Inside a robot's elbow, one plate holds a small motor and the rear bearing of the cable shaft that it drives. It is fixed against two lugs under the elbow's housing. Seen from behind and measured from the middle of the housing's underside, the lugs have 4.5 mm holes at 45 mm to each side, 6 mm down, and 4 mm dowel holes 9 mm below those. The motor's axis lies 24 mm to the right and 24.5 mm down; it has a 19 mm pilot and four M3 threads on a 29 mm circle, and sits behind the plate. The shaft's axis lies 8.5 mm to the left and 29.4 mm down. Its bearing, 10 x 19 x 5, is flush with the front and takes up to 440 N. A 52 mm wheel on that shaft turns 1 mm in front of the plate. The motor's cable pulls the two axes together with 290 N. We need 300 a year.

Any change in the distance between motor and shaft changes the cable's tension, so both belong in one piece. The share of the 290 N that this bearing takes then closes inside the plate and doesn't load the lugs.

I mill it from 6061 plate, 6 mm thick. That holds the 5 mm bearing in a seat with a 1 mm lip behind it, opened to 17 mm so that the lip touches only the outer ring. It also gives M4 threads their full 6 mm, so the screws come through the lugs from the front and need no nuts.

The wheel passes 1 mm in front and covers some of the motor's screws. Their heads are therefore sunk 3.2 mm.

The outline is a band round what the plate holds: 22 mm radius round the motor, 14 mm round the bearing and 5.5 mm at the lugs. Its top stays 0.5 mm under the housing. Two 4 mm dowels place the shaft's bearing, as its other bearing sits in the housing.

CAD program (OpenSCAD, mm):

```openscad
/*
J5 motor plate. Carries the motor, and the rear bearing of the capstan's shaft.

Seen from behind, x runs to the right and z up; y runs to the front. The middle of the housing's underside is at x = 0, z = -105, and the plate's front at y = 55.
*/

$fn = 96;
eps = 0.01;

ELBOW_OFFSET = 74;
LEAD_IN = 0.5;
HOUSED = 0.02;
M3_CLEAR = 3.4;
M3_BORE = 6.5;
BEARING_6800 = [10, 19, 5];  // inside, outside, width

// The small motor
CASE = 48;
PILOT = 19;
PLATE = 6;
MOUNT = [3, 29];  // screw, bolt circle

function polar(radius, angle, centre = [0, 0]) = centre + radius * [cos(angle), sin(angle)];

J5_AXIS = [0, -ELBOW_OFFSET];
J5_HALF = 31;
J5_LOW = -J5_HALF - ELBOW_OFFSET;  // the housing's underside
J5_LEAN = 8;
J5_IDLER = polar(61, -90 - J5_LEAN, J5_AXIS);
J5_MOTOR = [24, J5_LOW - CASE / 2 - 0.5];
J5_PLATE_Y = 55;  // the motor plate's face, which lies on two lugs
J5_PLATE_BOLTS = [for (i = [-1, 1]) [i * 45, J5_LOW - 6]];
J5_PLATE_DOWELS = [for (i = [-1, 1]) [i * 45, J5_LOW - 15]];

outside = BEARING_6800[1] - HOUSED / 2;
width = BEARING_6800[2];

// Places on the plate's front, with z pointing out of it; points are (x, z).
module on_front(points) {
    for (p = points)
        translate([p[0], J5_PLATE_Y, p[1]])
            rotate([90, 0, 180])
                children();
}

// A hole through the plate, against z.
module drill(diameter) {
    translate([0, 0, -PLATE - eps])
        cylinder(d = diameter, h = PLATE + 2 * eps);
}

// A clearance hole, counterbored by head.
module clear(hole, bore, head) {
    drill(hole);
    translate([0, 0, -head])
        cylinder(d = bore, h = head + eps);
}

// A bored seat with its lead-in.
module seat(diameter, depth) {
    translate([0, 0, -depth])
        cylinder(d = diameter, h = depth + eps);
    translate([0, 0, -LEAD_IN])
        cylinder(r1 = diameter / 2, r2 = diameter / 2 + LEAD_IN + eps, h = LEAD_IN + eps);
}

module disc(centre, radius) {
    translate(centre)
        circle(r = radius);
}

// Pilot and screw holes in the plate that carries a motor.
module motor_holes() {
    drill(PILOT);
    for (k = [0:3])
        translate(polar(MOUNT[1] / 2, 45 + 90 * k))
            clear(M3_CLEAR, M3_BORE, MOUNT[0] + 0.2);
}

difference() {
    translate([0, J5_PLATE_Y, 0])
        rotate([90, 0, 0])
            linear_extrude(height = PLATE)
                hull() {
                    for (p = J5_PLATE_BOLTS) {
                        disc(p, 5.5);
                        disc(p - [0, 10], 5.5);
                    }
                    disc(J5_IDLER, 14);
                    disc(J5_MOTOR, 22);
                }

    on_front([J5_MOTOR])
        motor_holes();

    on_front([J5_IDLER]) {
        drill(round(outside) - 2);
        seat(outside, width);
    }

    // M4 threads
    on_front(J5_PLATE_BOLTS)
        drill(4);

    on_front(J5_PLATE_DOWELS)
        drill(4);
}
```
